Two of these a year pass a robot motor's torque, 0.2 N m in steady running and 0.46 N m at peak, to the first gear at up to 2,400 rpm. Measured from the motor's face, the 8 mm shaft has a 12 mm shoulder at 4.2 mm and a circlip groove starting at 21.2 mm; a 2 mm wide key lies from 9.2 to 19.2 mm, its top 4.8 mm from the axis. The mating aluminium gear has 50 teeth, module 1.25, 20 degree pressure angle and a profile shift of −0.3; it lies between 9.6 and 21.1 mm, on a parallel axis 40 mm away, and the stage must reduce about 3.6 to 1 in greased, dusty indoor air.

Fourteen teeth give 50/14 = 3.57 to 1 and put the centres at 40 mm. With a 20 degree pressure angle, fewer than 17 teeth are undercut. A profile shift of +0.3 cures that and balances the gear's −0.3.

The teeth are 12 mm wide, from 9.2 to 21.2 mm, and cover the gear at both ends of its play. A 14 mm hub fills the 5 mm back to the shaft's shoulder. It is smaller than the 15.1 mm root circle, so the hob can run out over it.

The 8.02 mm bore slides onto the shaft, and the keyway leaves 0.2 mm above the key. At peak torque the key carries 455/4 = 114 N on about 6.4 mm², or 18 MPa.

Tooth bending is low, so wear decides the material. Each tooth meets the gear 3.57 times as often as a gear tooth does. I therefore use 42CrMo4, turned, broached and hobbed, then hardened and ground.

The part in build123d (millimetres):

```python
"""Motor pinion. z = 0 is the hub's end, on the shaft's shoulder 4.2 mm from the motor's face; z runs away from the motor."""

import math
from build123d import *

UP = (Align.CENTER, Align.CENTER, Align.MIN)
CUT = Mode.SUBTRACT
EDGE = 0.5  # default lead-in chamfer; this bore's is 0.3
MODULE = 1.25
PINION_Z = 14
SHIFT = 0.3
BACKLASH = 0.08
PRESSURE = 20
PINION_HUB_D, PINION_HUB_L, PINION_W, PINION_BORE = 14, 5, 12, 8.02
KEY_B = 2
KEYWAY_TO = 5


def block(x0, x1, y0, y1, z0, z1, mode=Mode.ADD):
    """A box between its faces, in the part that is being built."""
    add(Solid.make_box(x1 - x0, y1 - y0, z1 - z0, Plane((x0, y0, z0))), mode=mode)


def lead_in(d, at, along, size=EDGE):
    """A 45 degree chamfer or countersink on the mouth of a hole."""
    add(Solid.make_cone(d / 2 + size, d / 2, size, Plane(at, z_dir=along)), mode=CUT)


def gear_outline(teeth, shift):
    """Involute teeth, the first one along +x."""
    alpha, pitch = math.radians(PRESSURE), MODULE * teeth / 2
    base, tip, root = pitch * math.cos(alpha), pitch + MODULE * (1 + shift), pitch - MODULE * (1.25 - shift)
    involute = lambda a: math.tan(a) - a
    thickness = MODULE * (math.pi / 2 + 2 * shift * math.tan(alpha)) - BACKLASH
    half = lambda r: thickness / (2 * pitch) + involute(alpha) - involute(math.acos(min(base / r, 1)))
    polar = lambda r, a: Vector(r * math.cos(a), r * math.sin(a))
    start = max(base, root + 0.3 * MODULE)
    radii = [start + (tip - start) * k / 3 for k in range(4)]
    foot, step, edges = half(start) + 0.2 * MODULE / root, 2 * math.pi / teeth, []
    for a in (k * step for k in range(teeth)):
        flanks = [[polar(root, a + way * foot), *(polar(r, a + way * half(r)) for r in radii)] for way in (-1, 1)]
        edges += [Edge.make_spline(flanks[0]), Edge.make_three_point_arc(flanks[0][-1], polar(tip, a), flanks[1][-1]),
                  Edge.make_spline(flanks[1][::-1]), Edge.make_three_point_arc(flanks[1][0], polar(root, a + step / 2), polar(root, a + step - foot))]
    return Face(Wire(edges))


with BuildPart() as pinion:
    extrude(gear_outline(PINION_Z, SHIFT).moved(Pos(Z=PINION_HUB_L)), amount=PINION_W, dir=(0, 0, 1))
    Cylinder(PINION_HUB_D / 2, PINION_HUB_L, align=UP)
    Hole(PINION_BORE / 2)
    lead_in(PINION_BORE, (0, 0, 0), (0, 0, 1), 0.3)
    block(0, KEYWAY_TO, -KEY_B / 2, KEY_B / 2, 0, PINION_HUB_L + PINION_W, CUT)

result = pinion.part
```
